- 120 a year, for the left end of a chest's domed lid. It joins the two rails and supports the dome.
- Datum: middle of the lower edge, inside face.
- Rails: they lean out 4°, inside faces 491 mm apart at the datum. Each has a 3 mm seat and two sockets, 12 deep, 22 wide at the floor with 8° flanks, centred 18 and 50 mm up the slope, from 8 to 22 mm outside the datum face.
- Dome: underside radius 636 mm, crown 126 mm above datum. Its front 75 mm is fixed here; the rear edge slides 2.6 mm either way.
- Three buttons hold the dome down, at the crown and 13.4° either side. Their nibs are 20 wide and 7 thick, reach 7 mm in, and pull up against a face 10 mm below the dome.
- Below: a 20 mm wall, flush inside.
- Load: a 1,000 N sitter. Indoor humidity varies.

This piece must hold the dome at the front and let it slide behind. I make it from 22 mm planed pine, routed in outline, with the grain level.

The top edge follows the dome's 636 mm underside, so a sitter's load goes straight down into the wall below. At 22 mm it is flush with that wall inside and stands 2 mm outside it.

Each leaning edge has two dovetails, 14 mm thick, behind an 8 mm rebate. Their roots are R3, as the cutter leaves them.

Three slots in the inside face take the button nibs. Each is 8 mm high and 9 mm deep, with a 28 mm straight run for a 20 mm nib. That allows 4 mm of travel either way, against 2.6 mm at most. The slot's upper face is 10 mm below the dome, where the nib pulls, and the spare millimetre lies beneath it.

The model, in CadQuery:

```python
"""Left arch."""

from math import asin, cos, degrees, radians, sin, tan
import cadquery as cq

FOOT_DEPTH = 470
HEIGHT = 584
RIM = 440
LEAN = 4
WALL = 20
COS, TAN = cos(radians(LEAN)), tan(radians(LEAN))
TAIL_L, TAIL_W, TAIL_FLARE, TAIL_PLAY = 12, 22, 8, 0.1  # half-blind dovetails
SEAT = 3  # ends and arches are let this far into the long boards, and are cramped home against that shoulder
REBATE = 8
CORNER_R = 3


def inner(z):
    """Half the depth between front and back at a height."""
    return FOOT_DEPTH / 2 + z * TAN - WALL / COS


def seated(z):
    """Half the width of an end or arch at a height, without its tails."""
    return inner(z) + SEAT / COS


EDGE = cq.Location((inner(RIM), 0, 0), (0, 0, -LEAN)) * cq.Location((SEAT, 0, 0))  # the leaning edge of an end or arch
RAIL, RISE = 22, 60
STAVE_T, STAVES, LID_TAILS = 18, 7, [18, 50]
EAVE = inner(HEIGHT - RISE) + RAIL / COS
DOME_R = (EAVE**2 + RISE**2) / (2 * RISE)
SOFFIT_R = DOME_R - STAVE_T
DOME_Z = HEIGHT - DOME_R
SPRINGING = LEAN + degrees(asin((inner(DOME_Z) * COS + SEAT) / SOFFIT_R))  # where the soffit passes a rail's seat
STAVE_ANGLE = 2 * SPRINGING / STAVES
SLIDE = 4
BUTTON_W = 20
BUTTON_H = 17
NIB_L = 8
NIB_T = 7
MORTISE_W, MORTISE_DEPTH = NIB_T + 1, NIB_L + 1
TIP = TAIL_W / 2 - TAIL_PLAY
ROOT = TIP - TAIL_L * tan(radians(TAIL_FLARE))
TAIL = [(0, -ROOT), (TAIL_L - TAIL_PLAY, -TIP), (TAIL_L - TAIL_PLAY, TIP), (0, ROOT)]


def tail(thick):
    """One tail on a strip of its panel's edge."""
    strip = TAIL_W / 2 + CORNER_R
    return (
        cq.Workplane("XY")
        .polyline([(-SEAT, -strip), (0, -strip), *TAIL, (0, strip), (-SEAT, strip)])
        .close()
        .extrude(thick)
        .edges("|Z")
        .filter(lambda e: abs(e.Center().x) < 0.01 and abs(e.Center().y) < TIP)
        .fillet(CORNER_R)
    )


def tailed(panel, thick, tails):
    """A panel with rebated dovetails along both leaning edges."""
    body = panel.extrude(-thick)
    for y in tails:
        one = cq.Workplane(obj=tail(thick - REBATE).val().moved(EDGE * cq.Location((0, y, -thick))))
        body = body.union(one).union(one.mirror("YZ"))
    return body


ARCH_X, ARCH_Y = SOFFIT_R * sin(radians(SPRINGING)), DOME_Z + SOFFIT_R * cos(radians(SPRINGING)) - RIM

panel = (
    cq.Workplane("XY")
    .moveTo(-ARCH_X, ARCH_Y)
    .lineTo(-seated(RIM), 0)
    .lineTo(seated(RIM), 0)
    .lineTo(ARCH_X, ARCH_Y)
    .threePointArc((0, DOME_Z + SOFFIT_R - RIM), (-ARCH_X, ARCH_Y))
    .close()
)
mortises = (
    cq.Workplane("XY", origin=(0, DOME_Z - RIM, 0))
    .polarArray(SOFFIT_R - BUTTON_H + NIB_T - MORTISE_W / 2, 90 - 2 * STAVE_ANGLE, 4 * STAVE_ANGLE, 3)
    .slot2D(BUTTON_W + 2 * SLIDE + MORTISE_W, MORTISE_W, 90)
    .extrude(-MORTISE_DEPTH)
)

result = tailed(panel, RAIL, LID_TAILS).cut(mortises)
```
